Please design the fan wheel of a toy desk vacuum. It sucks air and scraps up to 2 mm thick through the floor of a round well and throws them out at the side.

Take the well's floor as z = 0, on the shaft's axis:
- well radius 28.8 at the floor and 29 at the ceiling, z 15;
- inlet in the floor, a central slot of 20.8 x 5.3 mm;
- outlet in the wall, 19 wide, z 0 to 6.8;
- motor shaft from above, 2.0 mm, ending at z 7.3, with a knurl of 2.04 mm from z 7.8 to 11.8;
- the motor's boss, 6.15 mm across, comes down to z 14.7.

It turns anticlockwise seen from above, at 8,300 rpm loaded and 12,000 free. The motor runs at 0.7 mN m, shared with another wheel. Air is dusty, at room temperature. We need 100,000 a year, fitted at the factory.

Scraps pass through this wheel, so clearance comes before efficiency. Its blades hang from a disc and are open below, 3 mm above the well's floor; the 52 mm disc has 3 mm to the wall. A 2 mm scrap clears both.

Nine backward-curved blades, 9.4 high, start at about radius 10, at the ends of the inlet slot, and end at radius 23.6, where they run at 20.5 m/s. They taper from 1.25 to about 1 mm, so they leave the mould straight.

The shaft ends only 7.7 mm below the ceiling. I sink the hub in a dish 5.5 mm deep, so it takes 6.5 mm of straight bore while the disc stays high. The bore is 1.95 mm, 0.09 under the knurl, and presses on without glue.

I mould it in PP, which is light and tough. At 12,000 rpm the rim's hoop stress is about 900 x (1257 x 0.026)² = 1 MPa.

The model, in FreeCAD:

```python
"""Impeller."""

import FreeCAD as App
import Part
from FreeCAD import Vector
from math import cos, radians, sin, tan

WALL = 1.3
FLOOR_Z = 55  # the well's ceiling; this height and MOTOR_Z count from 40 below the well's floor
SHAFT_D = 2
SHAFT_FRONT = 9
MOTOR_Z = FLOOR_Z + WALL
HUB_D, HUB_BORE = 5, SHAFT_D - 0.05
IMPELLER_R, IMPELLER_Z, DISC_T = 26, FLOOR_Z - 1.5, 1.1
BLADES, BLADE_R, BLADE_H, BLADE_T, BLADE_SWEEP = 9, 23, 9.4, 1.25, 42  # the blades run 3 over the well's floor
DISH_R, DISH_DEPTH = 8.5, 5.5
DISC_HOLE_D, DISC_HOLE_R, DISC_HOLE_ANGLE = 1.5, 15, -6
INDEX_HOLE_D, INDEX_HOLE_R, INDEX_HOLE_ANGLE = 3, 19.5, 68


def lean(height, angle):
    return height * tan(radians(angle))


def at(r, a, z=0):
    return Vector(r * cos(radians(a)), r * sin(radians(a)), z)


def turned(points):
    """An outline (r, z) turned about the upright axis."""
    corners = [Vector(r, 0, z) for r, z in points]
    face = Part.Face(Part.makePolygon(corners + corners[:1]))
    return face.revolve(Vector(0, 0, 0), Vector(0, 0, 1), 360)


def slot(start, middle, end, width):
    """A round-ended slot along the arc through three points."""
    center = Part.Arc(start, middle, end).toShape().Curve.Center
    h = width / 2

    def outward(p):
        return (p - center).normalize() * h

    def beyond(p, other):
        u = outward(p)
        v = Vector(-u.y, u.x, 0)
        return p + v if v.dot(p - other) > 0 else p - v

    a, m, b = outward(start), outward(middle), outward(end)
    return Part.Wire([
        Part.Arc(start + a, middle + m, end + b).toShape(),
        Part.Arc(end + b, beyond(end, start), end - b).toShape(),
        Part.Arc(end - b, middle - m, start - a).toShape(),
        Part.Arc(start - a, beyond(start, end), start + a).toShape(),
    ])


def blade():
    """One backward-curved blade, for a rotor that turns anticlockwise seen from above."""
    root, tip = DISH_R + 2.2, BLADE_R
    sections = []
    for z, t in ((-DISC_T / 2, BLADE_T), (-DISC_T - BLADE_H, BLADE_T - 2 * lean(BLADE_H + DISC_T / 2, 0.8))):
        sections.append(slot(at(root, 0, z), at((root + tip) / 2, -BLADE_SWEEP * 0.5, z), at(tip, -BLADE_SWEEP, z), t))
    return Part.makeLoft(sections, True, True)


def make_impeller():
    """The origin lies in the disc's upper face, 13.5 above the well's floor."""
    t, bottom = DISC_T, -DISH_DEPTH - DISC_T - 0.9
    shaft_end = MOTOR_Z - SHAFT_FRONT - IMPELLER_Z
    disc = turned([(IMPELLER_R, 0), (DISH_R, 0), (DISH_R - 3, -DISH_DEPTH), (HUB_D / 2, -DISH_DEPTH), (HUB_D / 2 - 0.1, 0.6), (HUB_BORE / 2 + 0.3, 0.6), (HUB_BORE / 2, 0.3), (HUB_BORE / 2, shaft_end),
                   (0, shaft_end), (0, bottom), (HUB_D / 2 - 0.5, bottom), (HUB_D / 2 + 0.5, -DISH_DEPTH - t), (DISH_R - 2.3, -DISH_DEPTH - t), (DISH_R + 0.65, -t), (IMPELLER_R, -t)])
    one = blade()
    blades = [one.rotated(Vector(0, 0, 0), Vector(0, 0, 1), i * 360 / BLADES) for i in range(BLADES)]
    impeller = disc.multiFuse(blades).removeSplitter()
    for angle in (DISC_HOLE_ANGLE, DISC_HOLE_ANGLE + 180):
        impeller = impeller.cut(Part.makeCylinder(DISC_HOLE_D / 2, 3 * t, at(DISC_HOLE_R, angle, -1.5 * t)))
    impeller = impeller.cut(Part.makeCylinder(INDEX_HOLE_D / 2, 3 * t, at(INDEX_HOLE_R, INDEX_HOLE_ANGLE, -1.5 * t)))
    return impeller


result = make_impeller()
Part.show(result)
```
